Design the finger that lets a robot's column turn past a half circle before it stops. Axes: the column's axis, x through the finger, z = 0 at the underside of its rail.

- Rail: 20 wide, 18 high, curved at radius 176. The finger must not come off it.
- Posts at ±27° with flat inner faces, 11 mm from their centres; the finger meets them after 12.5° each way.
- PTFE liners 1.4 mm thick under and over the rail, each with an 8 mm stud.
- Stop block: radius 178 to 226, z −64 to −40.
- Column: its top rises from z −11 at radius 185 to −8 at radius 155; it ends at x 190.
- A rubber boot, 19 high, wraps the struck end: 1.5 mm thick radially, 2.5 sideways.

The block pushes with 11 kN at the drive's peak; a run-in reaches some 50 kN (estimate). Splash and dust. Quantity: 1,500 a year.

A closed shoe with slanted ends and a hanging leg would waste most of a milled block. It is investment cast in 42CrMo4, then hardened and tempered; only the slot and the stud holes are cut.

The slot is straight, 27 × 21 mm, so it can be broached; the liners make up the difference to the curved rail. The walls above and below are 5 mm. The shoe's ends slant 14.5° (27 − 12.5), so they meet the posts flat.

The shoe is 68 mm long at the rail. The push acts about 67 mm from the rail's centre, so it would cock only at a friction of 68 / (2 × 67) = 0.5; PTFE has about 0.15.

The leg starts at radius 200, clear of the column, and is 26 × 23 mm at its root. In a run-in it sees 50,000 × 42 / (23 × 26² / 6) = 810 MPa, so it must be tempered to a yield strength above that, and tested. Sharp corners where the leg's two struck sides meet the shoe's underside, just where this stress is highest, could crack in hardening or in a run-in. Both therefore have a fillet of 4 mm, in front of the column; the underside is 0.5 mm lower there. Its end is stepped in, so the boot lies flush.

The part in CadQuery (millimetres):

```python
"""Stop finger."""

import math
import cadquery as cq

BAR_RADIUS, BAR_WIDTH, BAR_THICK, BAR_LEVEL = 176, 20, 18, 334
POST_ANGLE = 27
POST = (32, 22, 33)
FINGER_TRAVEL = 12.5
SHOE_BACK = 155
SHOE_FRONT = 194
SHOE_WALL = 5
LINER_WALL = 1.5
SHOE_LOW, SHOE_TOP = -LINER_WALL - SHOE_WALL, BAR_THICK + LINER_WALL + SHOE_WALL
SHOE_SLOT = (160.5, -LINER_WALL), (BAR_RADIUS + BAR_WIDTH / 2 + LINER_WALL, BAR_THICK + LINER_WALL)
LINER_STUD = (8, 3)
LEG_BACK, LEG_FRONT, LEG_HALF, LEG_END, LEG_TAPER = 200, 223, 13, 277 - BAR_LEVEL, 3
BOOT_WALLS, BOOT_HEIGHT = (1.5, 2.5), 19  # the boot, flush with the leg, quietens its knock on the stop block: its walls along and across the radius
BOOT = (LEG_BACK, -LEG_HALF), (LEG_FRONT - LEG_TAPER, LEG_HALF)
TOE = [(x + side * BOOT_WALLS[0], y + side * BOOT_WALLS[1]) for (x, y), side in zip(BOOT, (1, -1))]
FINGER_SIDE = [
    (SHOE_BACK, SHOE_LOW),
    (LEG_BACK, SHOE_LOW),
    (LEG_BACK, LEG_END + BOOT_HEIGHT),
    (BOOT[1][0], LEG_END + BOOT_HEIGHT),
    (LEG_FRONT, SHOE_LOW),
    (LEG_FRONT, 15),
    (SHOE_FRONT, SHOE_TOP),
    (SHOE_BACK, SHOE_TOP),
]
LEG_ROOT = SHOE_LOW - 0.5, 4  # the shoe's underside round the leg, a little lower so that the fillets of the leg's back and sides cross cleanly; the fillet of its struck sides
FINGER_FRONT = [
    (-LEG_HALF, LEG_END),
    (LEG_HALF, LEG_END),
    (LEG_HALF, LEG_ROOT[0]),
    (50, LEG_ROOT[0]),
    (50, 50),
    (-50, 50),
    (-50, LEG_ROOT[0]),
    (-LEG_HALF, LEG_ROOT[0]),
]


def shoe_end(x):
    """Half the shoe's length at x: its ends slant, to meet the posts flat."""
    slant = math.radians(POST_ANGLE - FINGER_TRAVEL)
    return x * math.tan(slant) - POST[1] / 2 / math.cos(slant)


SHOE = [
    (SHOE_BACK, -shoe_end(SHOE_BACK)),
    (SHOE_FRONT, -shoe_end(SHOE_FRONT)),
    (LEG_FRONT, -LEG_HALF),
    (LEG_FRONT, LEG_HALF),
    (SHOE_FRONT, shoe_end(SHOE_FRONT)),
    (SHOE_BACK, shoe_end(SHOE_BACK)),
]


def side_corner(x, z):
    return cq.selectors.NearestToPointSelector((x, 0, z))


def finger_blank():
    plan = (
        cq.Workplane("XY", origin=(0, 0, LEG_END))
        .polyline(SHOE).close()
        .extrude(SHOE_TOP - LEG_END)
        .edges("|Z and (>Y or <Y)").fillet(2)
    )
    side = (
        cq.Workplane("XZ", origin=(0, 50, 0))
        .polyline(FINGER_SIDE).close()
        .extrude(100)
        .edges(side_corner(LEG_BACK, SHOE_LOW)).fillet(7)
        .edges(side_corner(LEG_FRONT, 15)).fillet(3)
        .edges(side_corner(SHOE_FRONT, SHOE_TOP)).fillet(20)
        .edges(side_corner(SHOE_BACK, SHOE_TOP)).fillet(3)
    )
    front = (
        cq.Workplane("YZ")
        .polyline(FINGER_FRONT).close()
        .extrude(250)
        .edges(cq.selectors.BoxSelector(
            (0, -LEG_HALF - 1, LEG_ROOT[0] - 1), (250, LEG_HALF + 1, LEG_ROOT[0] + 1)
        ))
        .fillet(LEG_ROOT[1])
    )
    toe = (
        cq.Workplane("XY")
        .box(TOE[1][0] - TOE[0][0], TOE[1][1] - TOE[0][1], BOOT_HEIGHT, centered=False)
        .edges("|Z").fillet(1)
        .translate((*TOE[0], LEG_END))
    )
    return plan.intersect(side).intersect(front).union(toe)


bar_slot = (
    cq.Workplane("XY")
    .box(SHOE_SLOT[1][0] - SHOE_SLOT[0][0], 100, SHOE_SLOT[1][1] - SHOE_SLOT[0][1], centered=(False, True, False))
    .translate((SHOE_SLOT[0][0], 0, SHOE_SLOT[0][1]))
)
liner_holes = (
    cq.Workplane("XY", origin=(BAR_RADIUS, 0, SHOE_LOW))
    .circle(LINER_STUD[0] / 2)
    .extrude(SHOE_TOP - SHOE_LOW)
)

result = finger_blank().cut(bar_slot).cut(liner_holes)
```
